The bob of a desk pendulum is a hollow ball, 38 mm across, that should look like polished silver. It is made as two halves; this is the upper one. Heights are from the ball's centre.

1. It hangs on an upright steel stem, 2.8 mm across, knurled, whose end is 13 mm above the centre. Glue must not run into the ball.
2. The lower half has its rim 0.2 mm below the centre. Just inside the rim it has a recess, 36.1 mm across, with a step 1.7 mm below the centre.
3. The lower half carries a magnet and a steel weight. The weight is 20 mm across and rises to 3.5 mm above the centre.
4. The bob weighs 46 g and pulls on the stem with up to 0.7 N in full swing. A finger may push it sideways with 10 N, level with its centre.
5. The halves must line up by themselves when glued.
6. 50,000 a year.

A bright, light shell with only a small load on it suits ABS, moulded and then metallised. The wall is 2 mm thick, and the half is parted at its equator, where the joint hides the parting line.

The stem goes 6 mm into a boss under the crown. The hole is 3.0 mm wide, for glue, and blind: 1.3 mm of plastic closes it, so the glue stays out of the ball. With 53 mm² of stem inside, 0.7 N is only 0.013 MPa. A finger's 10 N counts for more: it acts 16 mm below the middle of the grip, and so tips the stem in its hole with 160 N·mm. That presses the plastic with up to 10/(2.8 × 6) + 6 × 160/(2.8 × 6²) = 10 MPa, a quarter of the 40 MPa or so at which ABS yields. The boss ends 11.7 mm above the centre, well clear of the weight.

A tongue 0.95 thick and 1.7 long runs round the equator. It fits the recess with 0.1 mm a side and centres the halves. Its end lands on the step and leaves an even 0.2 mm seam, so small errors in the two rims do not show.

Boss, hole and tongue all lie along the pull, so the tool needs no slides.

CAD program (CadQuery, mm):

```python
"""Bob top."""

import cadquery as cq

glue_gap = 0.2
wall, rib, root_r = 2, 1.3, 0.5
wire_chamfer = 0.3
bob_r = 19
wire_grip, tongue_w, tongue_h = 6, 0.95, 1.7  # inside the hollow ball
stem_d = 2.8
r = bob_r
wire_d = stem_d

hole = (wire_d + glue_gap) / 2
diag = 0.5**0.5

half = (
    cq.Workplane("XZ")
    .moveTo(0, r)
    .threePointArc((r * diag, r * diag), (r, 0))
    .lineTo(r - wall + tongue_w, 0)
    .lineTo(r - wall + tongue_w, -tongue_h)
    .lineTo(r - wall, -tongue_h)
    .lineTo(r - wall, 0)
    .threePointArc(((r - wall) * diag, (r - wall) * diag), (0, r - wall))
    .close()
    .revolve(360, (0, 0, 0), (0, 1, 0))
)

boss = (
    cq.Workplane("XZ")
    .polyline([
        (0, r - wire_grip - rib),
        (hole + rib, r - wire_grip - rib),
        (hole + rib + 0.1, r - wall),
        (0, r - wall / 2),
    ])
    .close()
    .revolve(360, (0, 0, 0), (0, 1, 0))
)

# the root of the boss, where it meets the inside of the ball
half = (
    half.union(boss)
    .edges(cq.selectors.NearestToPointSelector((0, 0, r - wall)))
    .fillet(root_r)
)

wire = (
    cq.Workplane("XY", origin=(0, 0, r - wire_grip))
    .circle(hole)
    .extrude(wire_grip)
    .faces("<Z")
    .edges()
    .fillet(wire_chamfer)
)

result = half.cut(wire)
```
